Blocks press a transformer's coils from both ends, and they mustn't bear on the wire. Design the piece that lies between them and the inner half of the primary winding. The same piece serves both ends of three coils: 18,000 a year.

The winding is built on an insulating tube, 133 × 208 mm outside with 23 mm corner radii. It is 9 mm thick all round, and the tube stands 8 mm past its end; stay within that height.

At the lower end a flat wire, 7.5 mm wide and 4 mm thick (7.8 × 4.3 mm over its wrap), runs out along the tube's front face, 39 mm right of centre. Four blocks press each end, two at the front and two at the rear, 50 mm either side of centre. The lower ones are 10 mm wide. In a short circuit, allow 0.7 kN at a block, on 60 mm² of this piece.

The winding averages 190 °C at full load. The finished coil is varnished and baked.

The blocks touch each end of the coil at only four places, so the end turns need a firm, insulating edge that spreads the push.

This is a closed ring with the winding's own section: 133 × 208 mm inside, 151 × 226 mm outside, 9 mm thick. It therefore backs the end turns over their full thickness. Its height is 6 mm, which leaves the tube standing 2 mm past it.

Aramid strip, wound on the tube beside the end turns, follows the rounded corners closely and stands the heat. The later varnish bonds its layers. Under a block the pressure is 700 / 60 = 12 MPa.

A notch in the inner face lets the wire out: the inner layers of strip stop on either side of it, and the outer ones pass over it. The notch is 8 mm wide and 4.5 mm deep, because one of the bare wire's size, 7.5 × 4 mm, would be 0.3 mm too narrow and too shallow for the wrapped wire. 4.5 mm of strip remains outside it. It ends 2 mm short of the nearest lower block, so that no block presses on the wire. The upper ring has the same notch, unused, which keeps it to one part.

The part in FreeCAD (millimetres):

```python
"""Inner primary end ring."""

import FreeCAD as App
import Part
from FreeCAD import Vector

LIMB_W = 90
STACK = 120
PRIMARY_W, PRIMARY_T = 7.5, 4  # 7.8 x 4.3 over its wrap, so that a layer takes 36 turns; 0.25 of paper lies between two layers
NOTCH_W, NOTCH_T = PRIMARY_W + 0.5, PRIMARY_T + 0.5  # 0.2 more than the wrapped wire
END_RING_H = 6
FORMER_GAP, FORMER_R, FORMER_T, BARRIER_T = 1.5, 3, 2, 2
SECONDARY_BUILD, PRIMARY_BUILD, DUCT = 8, 9, 10  # the builds are those of half a winding
WEDGE_T = 4


def grown(layer, build, duct=0):
    """Half width and half depth of a coil after a further layer; the ducts lie at the front and the rear only."""
    return layer[0] + build, layer[1] + build + duct


FORMER_IN = (LIMB_W / 2 + FORMER_GAP, STACK / 2 + WEDGE_T)
COIL_FLAT = FORMER_IN[0] - FORMER_R
SECONDARY_IN = grown(FORMER_IN, FORMER_T)
SECONDARY_MID = grown(SECONDARY_IN, SECONDARY_BUILD)
SECONDARY_OUT = grown(SECONDARY_MID, SECONDARY_BUILD, DUCT)
BARRIER_IN = grown(SECONDARY_OUT, 0, DUCT)
PRIMARY_IN = grown(BARRIER_IN, BARRIER_T)
PRIMARY_MID = grown(PRIMARY_IN, PRIMARY_BUILD)
PRIMARY_LEAD_X = 39


def coil_block(layer, height):
    """A solid block with the outline of one layer of a coil."""
    block = Part.makeBox(2 * layer[0], 2 * layer[1], height, Vector(-layer[0], -layer[1], 0))
    corners = [e for e in block.Edges if e.BoundBox.ZLength > height / 2]
    return block.makeFillet(layer[0] - COIL_FLAT, corners)


ring = coil_block(PRIMARY_MID, END_RING_H).cut(coil_block(PRIMARY_IN, END_RING_H))

# the notch for the wrapped wire
lead = Part.makeBox(NOTCH_W, NOTCH_T, END_RING_H,
                    Vector(PRIMARY_LEAD_X - NOTCH_W / 2, -PRIMARY_IN[1] - NOTCH_T, 0))

result = ring.cut(lead)
Part.show(result)
```
